- Lies under the heads of a cluster of four M12 screws that hold a robot's cast aluminium lower arm to its shoulder reducer. Three such clusters are spaced at 120°.
- Screw positions from the shoulder's axis: three at 58 mm radius, 20° apart, and one at 38 mm radius in line with the middle one.
- Heads are Ø18; the casting's holes are Ø13.5.
- Each screw is tightened to 55 kN. Mean pressure on the aluminium: under 200 MPa.
- The recess round the screws has a wall at 70 mm radius. Its floor can be milled to suit the part.
- Indoors, dry, painted surroundings.
- 1,200 a year.

A bare M12 head bears on only 111 mm² round its hole, and 55 kN there is 490 MPa, which would sink into cast aluminium. Single thick washers would crowd each other, as the outer screws are only 20 mm apart. One plate under all four uses the metal between them too.

The outline runs 11.5 mm outside the four screw centres, with round corners. That takes it to 69.5 mm from the axis, just inside the wall at 70. Less its four 13.5 mm holes, the plate bears on about 1,300 mm²: 4 × 55 kN / 1,300 = 170 MPa.

It is laser-cut from 4.76 mm C45, which bears the pressure under the heads better than mild steel, and zinc-plated. Between neighbouring outer holes 6.6 mm of steel remain. The shape is symmetrical, so it can't be fitted wrong way up.

CAD program (build123d, mm):

```python
"""Shoulder plate."""

import math
from types import SimpleNamespace as Sizes
from build123d import *

Z = Vector(0, 0, 1)


def polar(r, angle):
    return r * math.cos(math.radians(angle)), r * math.sin(math.radians(angle))


def ring(d, count, start=0):
    return [polar(d / 2, start + k * 360 / count) for k in range(count)]


def clusters(d, *spread):
    """Holes in three groups, between the three crankshafts of a cycloidal reducer."""
    return [polar(d / 2, middle + a) for middle in (60, 180, 300) for a in spread]


def both_v(points):
    return [(u, s * v) for u, v in points for s in (1, -1)]


def facing(at, way, across=None):
    return Location(Plane(origin=at, x_dir=across, z_dir=way))


PITCH = {3: 0.5, 4: 0.7, 5: 0.8, 6: 1, 8: 1.25, 10: 1.5, 12: 1.75}
CLEAR = {3: 3.4, 4: 4.5, 5: 5.5, 6: 6.6, 8: 9, 10: 11, 12: 13.5}
DRILL_POINT = 140
PLATE = 4.76
J2_RV = Sizes(name="cycloidal RV reducer 110E, ratio 111, 1078 N m", ratio=111, output=160, core=140, body=200, spigot=190, rim=246, case=(7, 78), flange=(40, 64), length=82,
              discs=(31, 55), bore=52, cranks=76, crank=17, planet=56, planets=(9, 19), holes=ring(226, 12), hole=10, sunk=10, taps=clusters(116, -20, 0, 20) + clusters(76, 0), tap=12, tap_depth=23,
              pins=both_v([polar(65, 28)]), pin=10, grams=17400)
RECESS2_FLOOR = -180
SHOULDER_PLATE = Sizes(x=0, y=RECESS2_FLOOR + 2, holes=[*J2_RV.taps[:3], J2_RV.taps[9]], corners=[*J2_RV.taps[:3], J2_RV.taps[9]], screw=12, rim=11.5)


def outline(points):
    """A face through corners (u, v) or (u, v, radius)."""
    with BuildSketch() as sketch:
        corners = [p[:2] for p in points]
        turning = sum(a[0] * b[1] - b[0] * a[1] for a, b in zip(corners, corners[1:] + corners[:1]))
        Polygon(*(corners if turning > 0 else corners[::-1]), align=None)
        for u, v, *radius in points:
            if radius:
                fillet(sketch.vertices().sort_by_distance((u, v, 0))[0], radius[0])
    return sketch.face()


def disc(d, at=(0, 0)):
    return Face(Wire.make_circle(d / 2, Plane((*at, 0))))


def sleeve(bore, outside, z0, z1):
    return [(bore / 2, z0), (outside / 2, z0), (outside / 2, z1), (bore / 2, z1)]


def pitch_of(holes):
    return holes.pitch or PITCH[holes.d]


def drilled(holes):
    """Diameter and depth of the drilling for those holes."""
    if holes.kind == "tap":
        return round(holes.d - pitch_of(holes) + 0.01, 1), holes.depth + 3 * pitch_of(holes)
    if holes.kind == "ream":
        return round(holes.d - (0.2 if holes.d < 13 else 0.5), 1), holes.depth + 1
    return holes.d, holes.depth


def hole_section(holes):
    core, depth = drilled(holes)
    if holes.kind not in ("tap", "ream"):
        return sleeve(0, holes.d, -holes.depth, 0)
    point = core / 2 / math.tan(math.radians(DRILL_POINT / 2))
    return [(0, 0), (holes.d / 2, 0), (holes.d / 2, -holes.depth), (core / 2, -holes.depth), (core / 2, -depth), (0, -depth - point)]


def drill(*sets):
    for holes in sets:
        one = Solid.revolve(Plane.XZ * outline(hole_section(holes)), 360, Axis.Z)
        add([facing(at, holes.way) * one for at in holes.at], mode=Mode.SUBTRACT)


def plate_outline(plate, play=0):
    with BuildSketch() as sketch:
        add(outline(plate.corners))
        offset(amount=plate.rim + play)
    return sketch.face()


def flat(edge, thickness, cutouts=(), holes=()):
    with BuildPart() as part:
        extrude(edge, thickness, dir=Z)
        if cutouts:
            extrude(list(cutouts), thickness, dir=Z, mode=Mode.SUBTRACT)
        drill(*holes)
    return part.part


def discs(d, points, at=(0, 0)):
    return [disc(d, (at[0] + u, at[1] + v)) for u, v in points]


plate = SHOULDER_PLATE

result = flat(plate_outline(plate), PLATE, discs(CLEAR[plate.screw], plate.holes))
```
